This is the right-hand side member of a stair up to an overhead walkway. It spans freely between two knees. The lower one lies 3,788 mm forward of the upper one and 3,940 mm below it. At each knee it joins a short level member, which will be cut from whatever section you choose; the outlines must match all round the joint.

Inside, the ends of 640 mm treads meet it and need a flat face. On top, a 6 mm side plate stands flush with that inner face. Railing posts stand outside the plate on feet 44 mm wide, centred 30 mm out from the inner face.

Allow 5 kN/m² on the flight, half of it on this side. Indoors, painted, six a year.

A flat inner face and a ledge outside it describe a channel with its back to the treads. The ledge must reach past the post feet: 30 + 22 = 52 mm. A 70 mm flange does that with 18 mm left for the weld.

Depth comes from the load. Half of 5 kN/m² on 0.64 m over 3.79 m is 6.1 kN, so the moment is 6.1 × 3.79/8 = 2.9 kN·m. A channel 180 × 70 × 8 mm has 124,800 mm³ and sees 23 MPa. It sags about 4 mm, which feels firm underfoot.

The piece is sawn from S235 channel, 5,466 mm along its centreline. The slope is 46.1°, so each end is mitred by half of that, 23.1°. The level member gets the same mitre and the two outlines then meet exactly. Both cuts are parallel. The side plate and the post feet are welded on, so there are no holes.

The model, in OpenSCAD:

```openscad
// Stringer right, drawn along z from the upper knee to the lower; its inner face lies on y = 0, and its underside faces +x.

$fn = 96;

RISE = 260;
GOING = 250;
SLOPE = atan2(RISE, GOING);
CHANNEL = [180, 70, 8];
STAIR_TOP = 4160;  // top of the stringers at their two knees
STAIR_FOOT = 220;
STAIR_RUN = (STAIR_TOP - STAIR_FOOT) * GOING / RISE;
STAIR_LONG = norm([STAIR_RUN, STAIR_TOP - STAIR_FOOT]);

long = STAIR_LONG;
start = SLOPE / 2;
end = SLOPE / 2;

wide = CHANNEL[0];
high = CHANNEL[1];
wall = CHANNEL[2];
eps = 1;

module channel() {
    translate([0, 0, -wide])
        linear_extrude(long + 2 * wide)
            difference() {
                translate([-wide / 2, 0])
                    square([wide, high]);
                translate([-wide / 2 + wall, wall])
                    square([wide - 2 * wall, high]);
            }
}

// the space between the mitres at the two knees
module between_knees() {
    translate([0, high + eps, 0])
        rotate([90, 0, 0])
            linear_extrude(high + 2 * eps)
                polygon([
                    [-wide, -wide * tan(start)],
                    [wide, wide * tan(start)],
                    [wide, long + wide * tan(end)],
                    [-wide, long - wide * tan(end)]
                ]);
}

intersection() {
    channel();
    between_knees();
}
```
